The sole of a two-legged robot that tips its weight onto one foot, then swivels. Measure outward from the ankle axis, and back from the front of the robot's chest.
- A servo bracket stands on it with a bar 32 x 3 mm and 3 mm deep, centred 5.6 mm outward, 12.8 mm back.
- The leg swivels about a vertical line through the ankle axis, 21.9 mm back. The other leg's line is 44 mm inward, and both turn the same way by up to 30°.
- The robot's mass centre is 70 mm above the floor and 19.1 mm back. On one foot, it is 5.5 mm inward of the ankle.
- It must stand on a 10° slope, and under 20 N on the head, 1.5 mm back.
- Mass carried: 250 g. Desks and classroom floors; 800 a year.

A 10° slope moves the weight by 70 tan 10° = 12.3 mm. I run the sole from 0.5 to 42.5 mm back, which leaves 18.6 mm to the toes and 23.4 mm to the heel. The load on the head then falls 1 mm inside the toes: enough, but only just.

Inward it reaches 14.4 mm, so on one foot 8.9 mm remains before it tips back. More would bring the soles together: turned by 30°, they have 44 cos 30° − 2 × 14.4 = 9.3 mm between them. Outward there is room, and 35.6 mm catches a body that swings too far.

It is a 50 x 42 mm plate of 3 mm MDF with 6 mm corners, cut by laser. The slot, 32.25 x 3.25 mm, goes right through and takes the bracket's bar flush with the underside. Turned over, the same plate makes the other foot.

CAD program (build123d, mm):

```python
"""Foot. x outward from the ankle axis. The left foot is the right one turned over."""

from build123d import *

SHEET = 3                                   # MDF, painted red before it is cut
SLOT_PLAY = 0.25
LEG_Y = 2                                   # front face, behind the chest's
BRACKET_TAB = 32
FOOT_W, FOOT_L, FOOT_R, FOOT_INNER, FOOT_FRONT = 50, 42, 6, 14.4, 0.5
SERVO_L = 22.6
SHAFT_IN = 5.7
SERVO_MID = SERVO_L / 2 - SHAFT_IN
EAR_Z = 16
EAR_T = 2.5
HORN_SEAT = 30.8                            # the face of the horn's arm that lies on the wood
ANKLE_BACK_Y = LEG_Y + HORN_SEAT
BRACKET_BACK_Y = ANKLE_BACK_Y - EAR_Z - EAR_T

with BuildPart() as part:
    with BuildSketch():
        with Locations((-FOOT_INNER, FOOT_FRONT)):
            RectangleRounded(FOOT_W, FOOT_L, FOOT_R, align=(Align.MIN, Align.MIN))
        with Locations((SERVO_MID, BRACKET_BACK_Y - SHEET / 2)):
            Rectangle(BRACKET_TAB + SLOT_PLAY, SHEET + SLOT_PLAY, mode=Mode.SUBTRACT)
    extrude(amount=SHEET)

result = part.part
```
